In a robot arm, the crank turns with a gear unit and pushes a rod that tilts the upper arm. Datum: y runs along the gear's axis, with y 0 in the rod's middle plane; the pin lies toward −x, and the rod leads from it toward +z; mm.

- Gear output: face at y −230, 280 across, 21 M12 from the rod's side.
- Ball bearing 240 × 300 × 28: its inner ring sits on the crank from y −135 to −107 and carries the lower arm.
- Rod pin 500 from the axis. The rod's eye is 56 wide and 104 across. Pin and sleeve have 48 mm shanks and 55 mm heads.
- The rod swings 70° either side of square to the crank.
- The lower arm stands on the same axis, 300 wide about y 0; the crank works behind it.
- Two stop dampers, 64 × 36, on seats 44 apart at radius 234, a quarter turn from the pin, toward +z, centred at y −243; two M6 each.
- Gauge pin 8 mm, along y at radius 252, midway between the damper seats; it comes from the gear's side and sets the axis's zero.
- Peak torque 13,150 N m. 400 a year.

At peak torque the pin carries 13,150 / 0.5 = 26 kN square to the crank, and up to 26 × tan 70° = 72 kN along it at the ends of the rod's swing. It lies 230 mm to one side of the gear face, so the arm is also twisted by 26 × 0.23 = 6 kN m and bent sideways by up to 17 kN m. That calls for a closed section. I cast the crank in ductile iron, with the arm hollow on a core.

The arm leaves the hub beside the lower arm and crosses behind it to the rod's plane. There it ends in two ears 64 mm apart, which leave 4 mm on each side of the rod's eye. The root between the ears is cut away for the rod's full swing.

The hub is a dish. Its 30 mm web bolts to the gear, and a collar inside its rim carries the bearing, so the screws are reached from inside.

Both ears are bored in one pass, because pin and sleeve must line up to clamp the rod's bearing. Their heads sink 4 mm into the ears. A lug on the rim holds one damper on each face and so ends the travel both ways.

The part in build123d (millimetres):

```python
"""Crank."""

import math
from collections import defaultdict
from functools import cache
from typing import NamedTuple
from build123d import *

CRANK = 500
FOLD = 70  # the controller keeps the arms within this of a right angle
STOCK = 4  # on cast faces that are machined
DRAFT = 2
LEAD_IN = 0.8
RING_FIT = 0.03  # interference of the ball bearing's inner ring on its seat
TOOLING_D = 8  # holes by which a casting is screwed to the table; they drain it later
GAUGE_D = 8  # reamed holes that a gauge pin lines up at each axis's zero
PITCH = {3: 0.5, 4: 0.7, 5: 0.8, 6: 1, 8: 1.25, 10: 1.5, 12: 1.75, 16: 2, 20: 2.5, 24: 3}
CLEAR = {3: 3.4, 4: 4.5, 5: 5.5, 6: 6.6, 8: 9, 10: 11, 12: 13.5, 16: 17.5, 20: 24, 24: 30}
FRAME_Y = -20  # its middle: the crank takes room on the near side
OUTPUT_FACE = 210
SHOULDER_GAUGE_R = 252
STOP_R, CRANK_LUG, ARM_LUG, LUG_T = 234, 90, 34, 44  # lugs: degrees ahead of the crank and of the lower arm
DAMPER_L = 64
DAMPER_W = 36
DAMPER_SCREWS = [(-20, 0), (20, 0)]
FOOT_BOSS_R = 150
EAR_OUT = -135
CRANK_R, CRANK_IN, CRANK_WEB = 200, -165, -200
CLEVIS_IN, CLEVIS_OUT, CLEVIS_R = 32, 62, 55
CLEVIS_BORE, CLEVIS_HEAD_D, CLEVIS_HEAD_T = 48, 55, 4
CLEVIS_SEAT = CLEVIS_OUT - CLEVIS_HEAD_T
CRANK_ROWS = [(-120, -222, -168, -125, 95), (-190, -220, -160, -125, 55), (-250, -212, -105, -122, 18), (-310, -175, -10, -118, 12), (-370, -110, 52, -108, 14), (-425, -58, 58, -88, 10)]
CRANK_ROOM_ROWS = [(-215, -196, -172, -104, 14), (-250, -189, -131, -103, -2), (-310, -149, -38, -99, -7), (-370, -82, 28, -89, -16), (-405, -48, 30, -78, -28), (-445, -30, 30, -68, -36)]
ROD_EYE_D = 104
ROD_DEPTH = 88
CRANK_BEARING = (240, 300, 28)


class Reducer(NamedTuple):
    """A two-stage cycloidal reducer; z runs from its output face toward the motor."""
    body_d: float
    flange_d: float
    flange: tuple  # from, to
    case: tuple
    output_d: float
    bore: float
    seal: tuple
    discs: tuple  # the room of both discs
    bearing_w: float
    gears: tuple
    pins: int
    pin_r: float
    pin_d: float
    throw: float
    journal_d: float
    module: float
    sun: int
    planet: int
    ring_screws: tuple  # size, count, radius
    output_screws: tuple  # size, depth, (radius, angles in each of three clusters), ...

    @property
    def crank_r(self):
        return self.module * (self.sun + self.planet) / 2

    @property
    def ratio(self):
        return 1 + self.pins * self.planet / self.sun


SHOULDER_GEAR = Reducer(360, 440, (135, 160), (10, 160), 280, 56, (12, 24), (56, 106), 25, (140, 160), 52, 164, 8, 2, 30, 2, 22, 74, (12, 16, 204), (12, 22, (95, (-24, -8, 8, 24)), (72, (-20, 0, 20))))
X, Y, Z = Vector(1, 0, 0), Vector(0, 1, 0), Vector(0, 0, 1)


def polar(r, angle):
    return r * math.cos(math.radians(angle)), r * math.sin(math.radians(angle))


def along(at, way, x=None):
    """A place whose z points along way."""
    way = Vector(way).normalized()
    x = Vector(x) if x is not None else Y if abs(way.X) > 0.9 else X
    return Plane(Vector(at), x - way * x.dot(way), way).location


def side(y):
    """The plane of a side view: x to the right, z up."""
    return Plane.XZ.offset(-y)


def upward(edges):
    face = Face(Wire(edges))
    return face if face.normal_at().Z > 0 else -face


def rounded(corners):
    """A polygon of (x, y, corner radius)."""
    points, turns = [Vector(x, y) for x, y, _ in corners], []
    for k, (point, (_, _, r)) in enumerate(zip(points, corners)):
        a, b = (points[k - 1] - point).normalized(), (points[(k + 1) % len(points)] - point).normalized()
        half = math.acos(max(-1, a.dot(b))) / 2
        turns.append((point + a * r / math.tan(half), point + (a + b).normalized() * (r / math.sin(half) - r), point + b * r / math.tan(half)) if r else (point, None, point))
    return joined(turns)


def belt(circles):
    """The outline drawn anticlockwise round circles (x, y, r); a negative r is a hollow."""
    normals = [math.degrees(math.atan2(b[1] - a[1], b[0] - a[0]) - math.acos((a[2] - b[2]) / math.dist(a[:2], b[:2]))) for a, b in zip(circles, circles[1:] + circles[:1])]
    turns = []
    for k, (x, y, r) in enumerate(circles):
        sweep = (normals[k] - normals[k - 1]) % 360 - 360 * (r < 0)
        turns.append([Vector(x, y) + Vector(polar(r, normals[k - 1] + sweep * f)) for f in (0, 0.5, 1)])
    return joined(turns)


def joined(turns):
    edges = []
    for k, (start, middle, end) in enumerate(turns):
        if middle is not None:
            edges.append(Edge.make_three_point_arc(start, middle, end))
        edges.append(Edge.make_line(end, turns[(k + 1) % len(turns)][0]))
    return upward(edges)


def oblong(x0, x1, y0, y1, r=0):
    return rounded([(x0, y0, r), (x1, y0, r), (x1, y1, r), (x0, y1, r)])


def slab(face, height, edge=0, draft=DRAFT):
    """A drafted extrusion from z = 0, with its top edge rounded."""
    solid = Solid.extrude_taper(face, (0, 0, height), draft) if draft else Solid.extrude(face, (0, 0, height))
    return solid.fillet(edge, solid.edges().group_by(Axis.Z)[-1]) if edge else solid


def side_slab(face, y0, y1, edge=0, draft=DRAFT):
    """The same for an outline in the side view, from y0 to y1."""
    solid = side(y0) * slab(face, abs(y1 - y0), edge, draft)
    return solid if y1 < y0 else solid.mirror(side(y0))


def boss(at, way, d, length, draft=DRAFT):
    """A round boss that is d across at its tip."""
    plane = Plane(along(at, way))
    return Solid.make_cone(d / 2 + length * math.tan(math.radians(draft)), d / 2, length, plane) if draft else Solid.make_cylinder(d / 2, length, plane)


def spun(corners):
    """A profile of (r, z) or (r, z, corner radius), turned about z."""
    return Solid.revolve(Plane.XZ * rounded([(*c, 0)[:3] for c in corners]), 360, Axis.Z)


def eased(rows, count):
    """Rows at even steps on curves that pass through the given ones and never overshoot them."""
    rates = [[(v - u) / (b[0] - a[0]) for u, v in zip(a, b)] for a, b in zip(rows, rows[1:])]
    slopes = [rates[0], *([2 * p * q / (p + q) if p * q > 0 else 0 for p, q in zip(a, b)] for a, b in zip(rates, rates[1:])), rates[-1]]
    out = []
    for i in range(count):
        s = rows[0][0] + (rows[-1][0] - rows[0][0]) * i / (count - 1)
        k = next(k for k in range(len(rates)) if (s - rows[k][0]) * (s - rows[k + 1][0]) < 1e-6)
        h = rows[k + 1][0] - rows[k][0]
        t = (s - rows[k][0]) / h
        out.append([(1 + 2 * t) * (1 - t) ** 2 * a + t * (1 - t) ** 2 * h * p + t * t * (3 - 2 * t) * b + t * t * (t - 1) * h * q for a, b, p, q in zip(rows[k], rows[k + 1], slopes[k], slopes[k + 1])])
    return out


class Cut(NamedTuple):
    """A machined feature: at is its mouth, way points into the metal."""
    kind: str  # face, seat, spigot, groove, sink, spot, drill, ream or tap
    at: Vector
    way: Vector
    d: float
    depth: float
    pitch: float = 0
    cored: float = 0  # the diameter that is there before

    @property
    def core_depth(self):
        return self.depth + 3 * self.pitch

    @property
    def countersunk(self):
        return self.kind == "seat" or self.kind == "ream" and self.d > 20


def faced(at, way, d, cored=0, stock=STOCK):
    return [Cut("face", Vector(at), way, d, stock, cored=cored)]


def seat(at, way, d, depth, cored=0):
    return [Cut("seat", Vector(at), way, d, depth, cored=cored)]


def sunk(places, way, d, depth):
    return [Cut("sink", Vector(at), way, d, depth) for at in places]


def drilled(places, way, d, depth):
    return [Cut("drill", Vector(at), way, d, depth) for at in places]


def reamed(places, way, d, depth):
    return [Cut("ream", Vector(at), way, d, depth) for at in places]


def tapped(places, way, d, depth, pitch=0):
    return [Cut("tap", Vector(at), way, d, depth, pitch or PITCH[d]) for at in places]


def gauge_hole(at, way):
    return reamed([at], way, GAUGE_D, 10)


def at_y(points, y, x0=0, z0=0):
    return [(x0 + x, y, z0 + z) for x, z in points]


def machine(cuts):
    """Takes the features out of the part that is being built."""
    tools = defaultdict(list)
    for cut in cuts:
        r, core, deep = cut.d / 2, (cut.d - cut.pitch) / 2, cut.depth
        mouth = [(0, 0), (r + LEAD_IN, 0), (r, LEAD_IN)] if cut.countersunk else [(0, 0), (r, 0)]
        profile = {"face": [(0, -deep - 1), (r, -deep - 1), (r, 0), (0, 0)],
                   **dict.fromkeys(("seat", "sink", "spot"), [*mouth, (r, deep), (0, deep)]),
                   "spigot": [(r - LEAD_IN, 0), (cut.cored / 2, 0), (cut.cored / 2, deep), (r, deep), (r, LEAD_IN)],
                   "groove": [(cut.cored / 2, 0), (r, 0), (r, deep), (cut.cored / 2, deep)],
                   **dict.fromkeys(("drill", "ream"), [*mouth, (r, deep), (0, deep + 0.6 * r)]),
                   "tap": [*mouth, (r, deep), (core, deep), (core, cut.core_depth), (0, cut.core_depth + 0.6 * core)]}[cut.kind]
        tools[cut.kind, cut.d, cut.kind == "tap" or tuple(cut.way)].append(along(cut.at, cut.way) * spun(profile))
    for alike in tools.values():
        add(alike, mode=Mode.SUBTRACT, clean=False)


def output_screws(gear):
    return [polar(r, cluster + a) for cluster in (0, 120, 240) for r, angles in gear.output_screws[2:] for a in angles]


NEAR_OUTPUT = FRAME_Y - OUTPUT_FACE


def lug_place(angle):
    """At the stop radius, x outward and y toward rising angles of the side view."""
    return Rot(0, 0, angle) * Pos(STOP_R, 0)


GAUGES = {-1: polar(SHOULDER_GAUGE_R, 180 - CRANK_LUG), 1: polar(SHOULDER_GAUGE_R, 90 - ARM_LUG)}  # in the lugs of the crank (-1) and of the lower arm (1)


def damper_seats(angle, y):
    """Both faces of a lug, with x along the radius."""
    return [side(y).location * lug_place(angle) * along((0, s * LUG_T / 2, 0), Y * s) for s in (-1, 1)]


def damper_holes(seats):
    return [cut for place in seats for cut in tapped([(place * Pos(x, y)).position for x, y in DAMPER_SCREWS], -place.z_axis.direction, 6, 12)]


def lug(angle, y0, y1):
    return side_slab(lug_place(angle) * oblong(-48, DAMPER_L / 2 + 2, -LUG_T / 2, LUG_T / 2, 4), y0, y1, 3, draft=0)


CRANK_LUG_Y = NEAR_OUTPUT - 31
CRANK_DAMPERS = damper_seats(180 - CRANK_LUG, CRANK_LUG_Y + DAMPER_W / 2)


def clevis_cuts():
    return [cut for s in (-1, 1) for cut in faced((-CRANK, s * CLEVIS_OUT, 0), Y * -s, 96) + sunk([(-CRANK, s * CLEVIS_OUT, 0)], Y * -s, CLEVIS_HEAD_D + 1, CLEVIS_HEAD_T)]


def clevis_bores():
    """The seats of pin and sleeve, which are bored in one pass through both ears."""
    return [cut for s in (-1, 1) for cut in seat((-CRANK, s * CLEVIS_SEAT, 0), Y * -s, CLEVIS_BORE, CLEVIS_SEAT - CLEVIS_IN + 1)]


def rod_room(s):
    """Where the parallel rod lies when the arms are folded all the way."""
    return side_slab(Pos(-CRANK, 0) * Rot(0, 0, s * (90 - FOLD)) * oblong(0, 220, -ROD_DEPTH / 2, ROD_DEPTH / 2), 1.5 - CLEVIS_IN, CLEVIS_IN - 1.5, draft=0)


def clevis(outline):
    """Two ears with a pad round the pin."""
    return [solid for s in (-1, 1) for solid in (side_slab(outline, s * CLEVIS_IN, s * (CLEVIS_OUT - 2), 6), boss((-CRANK, s * (CLEVIS_OUT - 8), 0), Y * s, 84, 8 + STOCK))]


CRANK_TOOLING = drilled(at_y([polar(166, a) for a in range(-125, 126, 50)], NEAR_OUTPUT + 4), Y, TOOLING_D, 42)
CRANK_MILLED = (faced((0, NEAR_OUTPUT - 5, 0), Y, 2 * FOOT_BOSS_R + 10, cored=76) + seat((0, NEAR_OUTPUT - 5, 0), Y, SHOULDER_GEAR.output_d, 5, cored=80)
                + faced((0, EAR_OUT + CRANK_BEARING[2], 0), -Y, 262, cored=206) + faced((0, CRANK_WEB, 0), -Y, 212, cored=76)
                + [Cut("spigot", Vector(0, EAR_OUT + CRANK_BEARING[2], 0), -Y, CRANK_BEARING[0] + RING_FIT, CRANK_BEARING[2], cored=262)] + clevis_cuts())
CRANK_DRILLED = (drilled(at_y(output_screws(SHOULDER_GEAR), NEAR_OUTPUT), Y, CLEAR[12], CRANK_WEB - NEAR_OUTPUT + 1)
                 + damper_holes(CRANK_DAMPERS) + gauge_hole(at_y([GAUGES[-1]], CRANK_LUG_Y)[0], Y))


@cache
def crank_casting():
    hub = EAR_OUT + CRANK_BEARING[2] + STOCK
    with BuildPart() as casting:
        loft([Plane.YZ.offset(x) * oblong(y0, y1, z0, z1, 18) for x, y0, y1, z0, z1 in eased(CRANK_ROWS, 17)])
        add(along((0, 0, 0), Y) * spun([(41, NEAR_OUTPUT - 5 - STOCK), (FOOT_BOSS_R, NEAR_OUTPUT - 5 - STOCK), (FOOT_BOSS_R + 1, NEAR_OUTPUT + 4), (CRANK_R - 1, NEAR_OUTPUT + 4, 8), (CRANK_R, CRANK_WEB),
                                        (CRANK_R - 1, CRANK_IN, 6), (180, CRANK_IN, 5), (177, CRANK_IN - 22, 6), (130, CRANK_IN - 22, 8), (126, hub), (109, hub), (107, CRANK_WEB + STOCK),
                                        (40.2, CRANK_WEB + STOCK), (40, CRANK_WEB)]))
        add(clevis(belt([(-CRANK, 0, CLEVIS_R), (-385, -48, 56)])))
        add(boss((-CRANK, -CLEVIS_IN, 0), Y, ROD_EYE_D + 24, 2 * CLEVIS_IN, 0), mode=Mode.SUBTRACT)
        loft([Plane.YZ.offset(x) * oblong(y0, y1, z0, z1, 8) for x, y0, y1, z0, z1 in CRANK_ROOM_ROWS], ruled=True, mode=Mode.SUBTRACT)
        add(rod_room(1), mode=Mode.SUBTRACT)
        add(boss((-262, -148, -135), Z, 40, 50, 0), mode=Mode.SUBTRACT)  # the core's second print
        add(lug(180 - CRANK_LUG, CRANK_IN - 8, CRANK_LUG_Y))
    return casting.part


with BuildPart() as crank:
    add(crank_casting())
    machine(CRANK_TOOLING + CRANK_MILLED + clevis_bores() + CRANK_DRILLED)

result = crank.part
```
